The back half of a toy robot's head, with its horns and ears, has to hold the head on its neck and let it turn all round without flopping. Put the origin on the turning axis, 0.05 mm above the foot of the neck, with y backward and z up. The neck is a stud 4.2 mm across and 1.7 long, under a cap 5.6 across and 1.35 thick. The face half meets this one at y 0; its outline there is 12.1 mm wide and 17.7 high. A boss on the face, 4.2 mm across at z 7.4, ends at y 1.6 and takes a 2 × 6 mm screw from behind. To hide the head, it is turned straight and folded into a trough 16.4 mm wide. A year's need is 100,000.

The screw has to seat firmly, yet the neck must be gripped only lightly. I separate the two by where the halves touch. The joint face is relieved by 0.3 mm at the neck, fading to nothing at z 15, so the halves meet at the crown and at the screw. The neck end is left free to spring. A flat in this half of the socket stands 0.07 mm into the stud and gives the drag.

The screw's boss is 6.4 mm across, with a sunken well and 1.2 mm of floor under the head. The shell is ABS, moulded with a 1.2 mm wall and drawn backward. Its back is 1.7 mm thick, and its foot round the neck's socket is solid, 3 mm high. That is 2.5 times the wall, so as drawn the foot is likely to sink behind the socket's flat, and it cools slowly. The floor of the hollow must come down from z 3 to z 1.6, where the cap rests; that leaves 1.6 mm under the cap, and the hollow still draws from the joint face.

Ears and horns reach 7.9 mm from the centre, which leaves 0.3 mm on each side in the trough. They are part of the moulding, so there is nothing small to come loose. The gate sits under the neck, out of sight.

The part in CadQuery (millimetres):

```python
"""Helmet."""

import math
import cadquery as cq

DRAFT = 1.0
CORE_DRAFT = 0.6  # bosses, ribs and bores
LEAD = 0.3  # lead-in chamfer of pegs and sockets
SNUG = 0.05
LIGHT_NIP = 0.07  # how far the socket's flats stand into the stud
HALVES_GAP = 0.3  # between the two halves of the neck's socket, which spring apart over the stud
CLEAR_D, WELL_D, WELL_FLOOR = 2.3, 4.2, 1.2
WELL_BOSS_D = 6.4
NECK_D, NECK_L, NECK_CAP_D, NECK_CAP_L = 4.2, 1.6, 5.6, 1.4
HEAD_SCREW, HEAD_JOINT = (0, 7.4), 1.6
HELMET_SKIN = [(0, (3.4, 0, 0.8), (5.6, 4, 1.6), (6.2, 11, 2.4), (4.8, 17.7, 2.4)), (4, (3.2, 0.1, 0.8), (5.4, 4, 1.6), (6, 11, 2.4), (4.6, 17.5, 2.2)),
               (6, (2.8, 0.8, 0.8), (4.8, 4.4, 1.4), (5.4, 11, 2), (4.1, 16.8, 1.8)), (7.4, (2.2, 2.4, 0.6), (3.8, 5.2, 1), (4.4, 11, 1.4), (3.2, 15.4, 1.2))]
EAR_SKIN = [(0.6, (5, 5.4, 0.3), (6.2, 5.4, 0.5), (6.7, 13.4, 0.6), (5, 13.4, 0.3)), (4.4, (4.6, 3.9, 0.3), (6.6, 3.9, 0.6), (7.5, 14.8, 0.8), (4.6, 14.8, 0.3)),
            (8.4, (5.8, 7, 0.3), (7.4, 7, 0.6), (7.9, 13.6, 0.6), (6.2, 13.6, 0.3))]
HORN_SKIN = [(1.6, (3.2, 14, 0.4), (5.4, 14, 0.5), (5, 16.6, 0.7), (3.2, 16.6, 0.7)), (5.6, (3.8, 14.4, 0.4), (6.4, 14.4, 0.5), (6.9, 19, 0.8), (4.6, 19, 0.8)),
             (9.2, (5.9, 18, 0.4), (7.5, 18, 0.5), (7.8, 20.2, 0.6), (6.1, 20.2, 0.6))]
SKIN_STEPS = 12  # loft sections to a span


def inset(corners, by):
    """The polygon moved inward by one distance for each side."""
    sides = list(zip(corners, corners[1:] + corners[:1]))
    hand = math.copysign(1, sum(a[0] * b[1] - b[0] * a[1] for a, b in sides))
    normals = [cq.Vector(a[1] - b[1], b[0] - a[0], 0).normalized() * hand for a, b in sides]
    moved = []
    for k, c in enumerate(corners):
        before, after = normals[k - 1], normals[k]
        bend = before.cross(after).z
        shift = (before + after) * ((by[k - 1] + by[k]) / 2 / (1 + before.dot(after)))
        shift += (after - before) * ((by[k] - by[k - 1]) / 2 / max(1 - before.dot(after), 0.3))
        moved.append((c[0] + shift.x, c[1] + shift.y, max(c[2] - math.copysign(by[k], bend * hand), 0.3)))
    return moved


def both_sides(half):
    return [(-c[0], *c[1:]) for c in reversed(half)] + list(half)


def turned(plane, origin, steps):
    """Revolves the steps (h, diameter) about the plane's vertical axis through the origin."""
    profile = [(0, steps[0][0]), *((d / 2, h) for h, d in steps), (0, steps[-1][0])]
    return cq.Workplane(plane, origin=origin).polyline(profile).close().revolve(360, (0, 0, 0), (0, 1, 0))


def eased(rows):
    """Bezier control rows along a skin, three to a span, on curves through the given rows that never overshoot them."""
    flat = [[r[0], *(n for c in r[1:] for n in c)] for r in rows]
    rates = [[(v - u) / (b[0] - a[0]) for u, v in zip(a, b)] for a, b in zip(flat, flat[1:])]
    inner = [[2 * p * q / (p + q) if p * q > 0 else 0 for p, q in zip(a, b)] for a, b in zip(rates, rates[1:])]
    ends = [[1.4 * r - 0.4 * s for r, s in zip(rates[k], inner[k])] for k in (0, -1)]
    slopes, controls = [ends[0], *inner, ends[1]], [flat[0]]
    for a, b, p, q in zip(flat, flat[1:], slopes, slopes[1:]):
        third = (b[0] - a[0]) / 3
        controls += [[u + third * s for u, s in zip(a, p)], [v - third * s for v, s in zip(b, q)], b]
    return [(r[0], [tuple(r[j:j + 3]) for j in range(1, len(r), 3)]) for r in controls]


def section(rows, t):
    """The wire at t (0 to 1) along a span of four control rows."""
    weights = [(1 - t) ** 3, 3 * t * (1 - t) ** 2, 3 * t ** 2 * (1 - t), t ** 3]
    edges = []
    for curves in zip(*rows):
        points = [sum((p * w for p, w in zip(column, weights)), cq.Vector(0, 0, 0)) for column in zip(*curves)]
        edges.append(cq.Edge.makeBezier(points))
    return cq.Wire.assembleEdges(edges)


def skin(rows, close, depth=0.0):
    """The body of the shell, an ear or a horn, lofted along y through its rows, depth below its surface. close turns a row's corners into a polygon."""
    stations = [(h, close(corners)) for h, corners in eased(rows)]
    controls = []
    for k, (h, corners) in enumerate(stations):
        (h0, before), (h1, after) = stations[max(k - 1, 0)], stations[min(k + 1, len(stations) - 1)]
        count, depths = len(corners), []
        for i in range(count):
            j = (i + 1) % count
            side = cq.Vector(corners[j][0] - corners[i][0], corners[j][1] - corners[i][1], 0).normalized()
            drift = cq.Vector(*((after[i][n] + after[j][n] - before[i][n] - before[j][n]) / (2 * (h1 - h0)) for n in (0, 1)), 0)
            depths.append(depth * math.hypot(1, side.cross(drift).z))
        points = [cq.Vector(c[0], h, c[1]) for c in inset(corners, depths)]
        ways = [points[(i + 1) % count] - points[i] for i in range(count)]
        blends = [min(c[2], 0.45 * ways[i - 1].Length, 0.45 * ways[i].Length) for i, c in enumerate(corners)]
        curves = []
        for i, p in enumerate(points):
            into, out, j = ways[i - 1].normalized(), ways[i].normalized(), (i + 1) % count
            curves.append([p - into * blends[i], p, p + out * blends[i]])
            curves.append([p + out * blends[i], points[j] - out * blends[j]])
        controls.append(curves)
    faces = [cq.Face.makeFromWires(section(controls[:4], 0)), cq.Face.makeFromWires(section(controls[-4:], 1))]
    for k in range(0, len(controls) - 1, 3):
        span = cq.Solid.makeLoft([section(controls[k:k + 4], n / SKIN_STEPS) for n in range(SKIN_STEPS + 1)])
        faces += [f for f in span.Faces() if f.geomType() != "PLANE"]
    return cq.Workplane(obj=cq.Solid.makeSolid(cq.Shell.makeShell(faces)))


def neck_socket(top, d, cap_d, cap_l):
    """The socket of a headed stud along z. A flat in each half presses on the stud's neck."""
    flats = cq.Workplane("XY").rect(2 * d, d - 2 * LIGHT_NIP).extrude(top)
    bore = cq.Workplane("XY").circle((d + SNUG) / 2).extrude(top).intersect(flats)
    return bore.union(turned("YZ", (0, 0, 0), [
        (-1, d + 2 * LEAD), (0, d + 2 * LEAD), (LEAD + 0.2, d - 0.4), (top - LEAD - 0.2, d - 0.4),
        (top, d + 2 * LEAD), (top, cap_d + 0.3), (top + cap_l + 0.3, cap_d + 0.3)]))


def make_helmet():
    helmet = skin(HELMET_SKIN, both_sides)
    for rows in (EAR_SKIN, HORN_SKIN):
        side = skin(rows, list)
        helmet = helmet.union(side).union(side.mirror("YZ"))

    # crest
    profile = cq.Sketch().polygon([(16, -2), (18.3, -1.4), (18.3, 1.4), (16, 2), (16, -2)]).vertices(">X").fillet(0.4).reset()
    crest = cq.Workplane("ZX").placeSketch(profile).extrude(4.8, taper=4).faces(">Y").edges().fillet(0.3)
    helmet = helmet.union(crest)

    # the room inside, and the helmet's half of the neck's socket
    low, high = NECK_L + NECK_CAP_L, 20
    limits = (
        cq.Workplane("ZX", origin=(0, 0, (low + high) / 2))
        .rect(high - low, 18)
        .extrude(HELMET_SKIN[-1][0] - 1.7, taper=DRAFT)
    )
    helmet = helmet.cut(skin(HELMET_SKIN, both_sides, 1.2).intersect(limits))
    helmet = helmet.cut(neck_socket(NECK_L, NECK_D, NECK_CAP_D, NECK_CAP_L))

    # the halves seat at the crown and the screw, and spring at the neck
    gap = cq.Workplane("YZ", origin=(-9, 0, 0)).polyline([(-1, -1), (HALVES_GAP, -1), (0, 15), (-1, 15)]).close().extrude(18)
    helmet = helmet.cut(gap)

    # the screw's boss, and the sunken seat of its head with the hole for its shank
    at = (HEAD_SCREW[0], 0, HEAD_SCREW[1])
    slope = 2 * math.tan(math.radians(CORE_DRAFT))
    seat = HEAD_JOINT + WELL_FLOOR
    boss = turned("XY", at, [(6, WELL_BOSS_D), (HEAD_JOINT, WELL_BOSS_D - (6 - HEAD_JOINT) * slope)])
    well = turned("XY", at, [(8.1, WELL_D + (8 - seat) * slope), (seat, WELL_D), (seat, CLEAR_D), (seat - 2.2, CLEAR_D)])
    return helmet.union(boss).cut(well)


result = make_helmet()
```
